The left half of a walking robot's shin needs a cover that takes knocks indoors, at 2,000 a year. Measure from the knee axis in the leg's middle plane: x to the left, y back, z up. The right half meets it at x = 0. The frame plate's outer face is at x = 43 round the knee, with M3 threads at y = ±19, z = -42. Below z = -78 the face is at x = 38 and the plate is 5 mm thick, with a 6.2 mm hole at y = -10, z = -168. Toward the ankle the plate narrows to 24 mm, centred on y = 0, and is about 29 mm wide again at z = -226. A separate vented knee plate, 54 mm wide with round ends centred on z = 3 and z = -51, lies with its back at x = 51 and shares the M3 screws. The thigh, 70 mm wide at the knee and wider above, folds back by 138°. An 8 mm thick push rod comes down about 50 mm ahead of the axis and must leave freely below z = -203.

A double-curved cover in this number suits injection moulding. I use PC-ABS for its toughness, 2.4 mm thick and painted. The tool opens sideways along x, so front and back lean by about 1.2°, and the edge stands 0.25 mm back from the middle plane.

The knee plate sits in a recess with a 2.2 mm floor. Two bosses run from that floor to the frame at x = 43, so the shared screws clamp against solid plastic and don't bend the skin. A 38 mm opening lies behind the knee plate's vents. Lower down, one hollow post takes a bonded snap stud for the 6.2 mm hole.

The top is notched for the thigh. In front the notch is 36.3 mm wide from the middle and stops at z = -25.5. At the back it is 39.8 mm wide and goes down to z = -97.5, because the thigh folds into it there. The front edge ends at z = -203 in a small lip over the rod, and a round-topped opening at the side, 30 mm wide, lets the frame plate through where the skin draws in to x = 38 and less.

CAD program (build123d, mm):

```python
"""Shin left shell."""

import math
from build123d import *

def pair(*points):
    """The points, and their mirror images across the second axis."""
    return [*points, *[(-p[0], *p[1:]) for p in points[::-1] if p[0]]]


CLEAR = {2: 2.4, 2.5: 2.9, 3: 3.4, 4: 4.5, 5: 5.5, 6: 6.6}  # ISO 273
STUD_POST = 9
STUD_FLANGE, STUD_TAIL = 0.8, (5, 2.5)  # it is a bought part, bonded into a post
DRAFT = math.tan(math.radians(1))
RIB_DRAFT = 0.6 * DRAFT
SHIN_UPPER = (36, 43)
SHIN_LOWER = (33, 38)
KNEE_SCREWS = pair((19, -42))
SHIN_STUD = (-10, -168)
WALL = 2.4  # most covers
SEAM = 0.25  # a shell on studs stands back from its seam by this
SHIN_ROWS = [(-230, 34, -56, 21, 4, 4, -4), (-214, 38, -60, 24, 4, 4, -4), (-199, 41.5, -62, 29, 4, 4, -4), (-184, 43, -67, 34, 4.5, 3.9, -3),
             (-155, 45.5, -67, 45, 5, 3.8, 0), (-112, 49, -67, 58, 5, 3.6, 0), (-70, 52, -67, 58, 5, 3.6, 0), (-30, 54, -67, 59, 5, 3.6, 0),
             (0, 54, -61, 61, 4.4, 3.6, 0), (28, 53, -52, 56, 3.8, 3.6, 0), (48, 48, -37, 41, 3.6, 3.6, 0),
             (59, 40, -17, 18, 3.6, 3.6, 0)]
SHIN_FACET = (63, -110, 0.085)  # the flats at 45 degrees beside the shin's ridge: their distance from its middle, the height from which they taper, and their slope
SHIN_LIP = (-203, -65.5, 16)  # the lip over the rod: height, tip and half width
KNEE_PLATE, KNEE_SEAT = ((0, 3), (0, -51), 54), 51
TOP, SIDE, FRONT = Plane.XY, Plane.YZ, Plane.XZ
ADD, CUT, KEEP = Mode.ADD, Mode.SUBTRACT, Mode.INTERSECT


def polar(radius, *angles):
    return [(radius * math.cos(math.radians(a)), radius * math.sin(math.radians(a))) for a in angles]


def outline(*corners):
    """A polygon (u, v, radius) with rounded corners."""
    points = [Vector(c[0], c[1]) for c in corners]
    spans = []
    for k, corner in enumerate(corners):
        here, radius = points[k], corner[2] if len(corner) > 2 else 0
        back, on = (points[k - 1] - here).normalized(), (points[(k + 1) % len(points)] - here).normalized()
        half = math.radians(back.get_angle(on)) / 2
        leg = radius / math.tan(half)
        crown = here + (back + on).normalized() * (radius / math.sin(half) - radius) if radius else None
        spans.append((here + back * leg, crown, here + on * leg))
    edges = []
    for k, (start, crown, end) in enumerate(spans):
        if (start - spans[k - 1][2]).length > 1e-6:
            edges.append(Edge.make_line(spans[k - 1][2], start))
        if crown is not None:
            edges.append(Edge.make_three_point_arc(start, crown, end))
    return Face(Wire(edges))


def belt(*wheels):
    """The outline that runs anticlockwise round circles (u, v, radius), as a belt does. A negative radius is a hollow."""
    runs = []
    for a, b in zip(wheels, [*wheels[1:], wheels[0]]):
        turn = math.atan2(b[1] - a[1], b[0] - a[0]) - math.acos((a[2] - b[2]) / math.dist(a[:2], b[:2]))
        normal = Vector(math.cos(turn), math.sin(turn))
        runs.append((Vector(*a[:2]) + normal * a[2], Vector(*b[:2]) + normal * b[2]))
    edges = []
    for before, run in zip([runs[-1], *runs], runs):
        if (before[1] - run[0]).length > 1e-6:
            edges.append(Edge.make_tangent_arc(before[1], before[1] - before[0], run[0]))
        edges.append(Edge.make_line(*run))
    return Face(Wire(edges))


def disc(d, u=0, v=0):
    return Face(Wire.make_circle(d / 2, Plane((u, v, 0))))


def rect(u0, u1, v0, v1, radius=0):
    return outline((u0, v0, radius), (u1, v0, radius), (u1, v1, radius), (u0, v1, radius))


def slot(a, b, width):
    return belt((*a, width / 2), (*b, width / 2))


def prisms(plane, sketches, start, end):
    """Sketches drawn out from start to end along x, y or z, or along the normal of any other plane."""
    way = -1 if plane is FRONT else 1
    sketches = sketches if isinstance(sketches, list) else [sketches]
    return [Solid.extrude(plane.offset(way * start) * s, plane.z_dir * way * (end - start)) for s in sketches]


def pad(plane, sketches, start, end, mode=ADD):
    add(prisms(plane, sketches, start, end), mode=mode)


def pocket(plane, sketches, start, end):
    pad(plane, sketches, start, end, CUT)


def spun(profile):
    """The solid of a half section (radius, z) about z."""
    return Solid.revolve(FRONT * outline(*profile), 360, Axis.Z)


def spots(plane, points, level, way):
    """A place at each point of the face at that level; its z leaves the face, against the drill's way (1 or -1)."""
    sign = -1 if plane is FRONT else 1
    return [Plane(plane.from_local_coords((u, v, sign * level)), plane.x_dir, plane.z_dir * -sign * way).location for u, v in points]


def smooth(rows, count=240):
    """Many rows on curves that pass through the given ones and never overshoot them."""
    steps = [math.hypot(b[0] - a[0], max(abs(v - u) for u, v in zip(a[1:4], b[1:4]))) for a, b in zip(rows, rows[1:])]
    rates = [[(v - u) / h for u, v in zip(a, b)] for a, b, h in zip(rows, rows[1:], steps)]
    bends = [[2 * p * q / (p + q) if p * q > 0 else 0 for p, q in zip(a, b)] for a, b in zip(rates, rates[1:])]
    slopes, dense = [rates[0], *bends, rates[-1]], []
    for i in range(count + 1):
        run, k = i * sum(steps) / count, 0
        while k < len(steps) - 1 and run > steps[k]:
            run, k = run - steps[k], k + 1
        t, h = run / steps[k], steps[k]
        dense.append([(1 + 2 * t) * (1 - t) ** 2 * a + t * (1 - t) ** 2 * h * p + t * t * (3 - 2 * t) * b + t * t * (t - 1) * h * q
                      for a, b, p, q in zip(rows[k], rows[k + 1], slopes[k], slopes[k + 1])])
    return dense


def ring_through(points):
    return Wire([Edge.make_spline(points, periodic=True, parameters=list(range(len(points) + 1)))])


def section(z, half, front, back, full_front, full_back, widest, lean=0.0, draft=(0, 0), count=28, relief=Vector):
    """lean: the slope at which it rises toward the back. relief moves each of its points."""
    points = []
    for c, s in polar(1, *[(k + count / 8) * 360 / count for k in range(count)]):
        full, depth = (full_back, back - widest) if s > 0 else (full_front, widest - front)
        reach = (abs(c) ** full + abs(s) ** full) ** (-1 / full)
        x, y = half * c * reach, depth * s * reach
        x, y = x * (1 - draft[0] * abs(y) / half), widest + y * (1 - draft[1] * abs(x) / depth)
        points.append(relief(x, y, z + lean * y))
    return ring_through(points)


def ramp(value, soft):
    """0 under zero and the value over it, with the knee rounded over that width."""
    return value if value > soft / 2 else max(value + soft / 2, 0) ** 2 / (2 * soft)


def body(rows, wall=0.0, shut=(False, False), at=TOP, count=16, draft=(0, 0), relief=Vector, around=28):
    """The smooth solid through rows. With a wall: the room inside, which runs out past an end that isn't shut. draft: of its sides, and of its front and back."""
    dense = smooth(rows)
    low, high = dense[0][0] + wall * shut[0], dense[-1][0] - wall * shut[1]
    inside = [r for r in dense if low - 1e-6 <= r[0] <= high + 1e-6] if wall > 0 else dense
    wires = []
    for k in range(count + 1):
        row = list(inside[round(k * (len(inside) - 1) / count)])
        if wall:
            near = [(r, math.copysign(math.sqrt(wall ** 2 - (r[0] - row[0]) ** 2), wall)) for r in dense if abs(r[0] - row[0]) < abs(wall)]
            least, most = (min, max) if wall > 0 else (max, min)
            row[1:4] = least(r[1] - w for r, w in near), most(r[2] + w for r, w in near), least(r[3] - w for r, w in near)
        if wall > 0 and k in (0, count):  # a shut end stands back by the wall; an open one runs out
            row[0] = (low - (not shut[0]), high + (not shut[1]))[k > 0]
        wires.append(at * section(*row, draft=draft, count=around, relief=relief))
    return Solid.make_loft(wires)


FAR = 400  # well outside any piece


def frustum(plane, low, start, high, end):
    way = -1 if plane is FRONT else 1
    return Solid.make_loft([(plane.offset(way * level) * s).outer_wire() for s, level in ((low, start), (high, end))], ruled=True)


def half(plane, way, start=SEAM):
    """Keeps what lies on one side of a seam."""
    pad(plane, rect(-FAR, FAR, -FAR, FAR), way * start, way * FAR, KEEP)


def posts(places, reach):
    """A cover's hollow posts, each with the seat of a snap stud."""
    bore, seat_top, outside, long = STUD_TAIL[0] / 2, STUD_FLANGE + STUD_TAIL[1], STUD_POST / 2 - 0.4, 70
    post = spun([(bore, STUD_FLANGE), (outside, STUD_FLANGE), (outside + RIB_DRAFT * long, long), (bore - RIB_DRAFT * long, long), (bore, seat_top)])
    add([(p * post) & reach for p in places])


def drafted(plane, sketch, start, end, lean):
    """Cuts a sketch along a mould's pull; on its way the cut rises (lean 1) or sinks (-1) by the draft."""
    way = -1 if plane is FRONT else 1
    add(Solid.extrude(plane.offset(way * start) * sketch, plane.z_dir * way * (end - start) + Vector(0, 0, lean * DRAFT * abs(end - start))), mode=CUT)


def notch(half_wide, floor, radius):
    """A notch down from above, whose floor rises from the seam by the draft."""
    return outline((0, floor), *pair((half_wide, floor + DRAFT * half_wide, radius), (half_wide, 90)))


SHIN_POSTS = {way: spots(SIDE, [SHIN_STUD], way * SHIN_LOWER[1], -way) for way in (-1, 1)}


def shin_body(wall=0.0):
    distance, start, slope = SHIN_FACET

    def facets(x, y, z):
        over = ramp((abs(x) - y) * math.sqrt(0.5) - distance + wall + slope * ramp(start - z, 40), 3) * math.sqrt(0.5)
        return Vector(x - math.copysign(over, x), y + over, z)

    return body(SHIN_ROWS, wall, (False, True), count=24, draft=(0, 1.2 * DRAFT), relief=facets, around=56)


def shin_skin(way):
    z, tip, wide = SHIN_LIP
    ledge = lambda y: outline((y, z - 2), (y + 9, z - 2), (y + 9, z + 8), (y, z + 2, 1.5))
    return shin_body() + frustum(SIDE, ledge(tip), -way, ledge(tip + 5), way * wide)


def knee_recess(way):
    top, foot, wide = KNEE_PLATE
    return frustum(SIDE, slot(top, foot, wide + 0.6), way * KNEE_SEAT, slot(top, foot, wide + 1), way * 60)


way = 1

gap, (top, foot, wide), within = SHIN_UPPER[0] + 0.3, KNEE_PLATE, shin_body(WALL / 2)
with BuildPart() as part:
    add(shin_skin(way))
    add(shin_body(WALL) - frustum(SIDE, slot(top, foot, wide + 3), way * (KNEE_SEAT - 2.2), slot(top, foot, wide + 5), way * 60), mode=CUT)
    half(SIDE, way)
    foot_edge = outline((-80, SHIN_LIP[0]), (-55, SHIN_LIP[0], 6), (-42, -225, 14), (-15, -225, 12), (-13, -212), (13, -212), (13, -226), (60, -228.5), (60, -250), (-80, -250))
    drafted(SIDE, foot_edge, 0, way * 60, -1)
    add([frustum(SIDE, disc(7.4, *p), way * SHIN_UPPER[1], disc(7.8, *p), way * (KNEE_SEAT - 1)) for p in KNEE_SCREWS])
    add(knee_recess(way), mode=CUT)
    add([frustum(SIDE, disc(CLEAR[3] + 0.3, *p), way * SHIN_UPPER[1], disc(CLEAR[3], *p), way * KNEE_SEAT) for p in KNEE_SCREWS], mode=CUT)
    pocket(SIDE, disc(38), way * 40, way * 60)
    pocket(FRONT, notch(gap, -25.5, 14), -90, 1)
    pocket(FRONT, notch(gap + 3.5, -97.5, 14), 0, 90)
    pocket(SIDE, slot((0, -207), (0, -260), 30), way * 20, way * 60)
    posts(SHIN_POSTS[way], within)

result = part.part
```
